A sleeve turned by a small hand wheel moves a clamp jaw without itself travelling. It sits in a nylon wall, 4.4 mm thick, with a 6.1 mm hole.

- Inside the wall it carries a shim ring (bore 6 mm, 1 mm thick), then four disc springs (bore 6.2 mm). The stack of springs is 4.0 mm long when free. The sleeve presses them toward the wall with up to 520 N.
- Outside the wall it drives a nylon wheel, 5.1 mm long, which goes on last and must not slip or come off.
- With the springs free it needs about 0.7 mm of end play, so that the wheel turns easily.
- From the inner end it takes an M4 left-hand stud, which may pass right through. The stud's thread starts about 1 mm from the jaw's back, and the jaw should close up to the sleeve.
- 60,000 a year.

Springs and shim must slide on from the outer end, so the largest diameter there is limited by the shim's 6 mm bore. I make the sleeve 5.9 mm across and step its end down to 5.4 mm, where a rolled knurl has crests of 5.7 mm. These pass springs, shim and wall, and then bite into the wheel.

The shank is the sum of what it carries: 4.4 + 1 + 4.0 + 0.7 + 5.1 = 15.2 mm, so the wheel sits flush with its end. A collar, 9 mm across and 1.2 mm thick, catches the inner edge of the last spring.

Bored for M4, the sleeve keeps 14.8 mm² of section, so 520 N gives 35 MPa. Soft C10C is enough. It is cold headed with its collar, knurled, drilled through, tapped left-hand and zinc-plated. A countersink, 5.4 mm wide at the collar, clears the plain start of the stud, so the jaw can close right up.

The part in build123d (millimetres):

```python
"""Thumbscrew."""

from build123d import *

WALL = 4.4
THREAD = 4
PITCH = 0.7
SLEEVE_D = 5.9
COLLAR_D = 9
COLLAR_T = 1.2
KNURL_D = 5.4
DISCS = 4
DISC_FREE = 1
DISC_SHUT = 0.87
SHIM_T = 1
WHEEL_L = 5.1
WHEEL_PLAY = 0.7
SINK_D = THREAD + 2 * PITCH
COLLAR_AT = WALL + SHIM_T + DISCS * DISC_SHUT
WHEEL_GAP = DISCS * (DISC_FREE - DISC_SHUT) + WHEEL_PLAY
KNURL_L = WHEEL_L  # the sleeve is pressed in flush, and the stud's tip passes out through it
SHANK_L = COLLAR_AT + WHEEL_GAP + KNURL_L


def screw_profile():
    """Half section (r, z) before tapping: the collar's thrust face is z = 0, the knurl is at the top."""
    collar, r, knurl, step = COLLAR_D / 2, SLEEVE_D / 2, KNURL_D / 2, SHANK_L - KNURL_L
    return [(0, -COLLAR_T), (collar - 0.3, -COLLAR_T), (collar, 0.3 - COLLAR_T), (collar, -0.2), (collar - 0.2, 0), (r, 0),
            (r, step - 0.5), (knurl, step), (knurl, SHANK_L - 0.4), (knurl - 0.2, SHANK_L), (0, SHANK_L)]


with BuildPart() as screw:
    with BuildSketch(Plane.XZ):
        Polygon(*screw_profile(), align=None)
    revolve(axis=Axis.Z)
    with Locations(Pos(0, 0, -COLLAR_T) * Rot(180, 0, 0)):
        CounterSinkHole(THREAD / 2, SINK_D / 2, counter_sink_angle=90)

result = screw.part
```
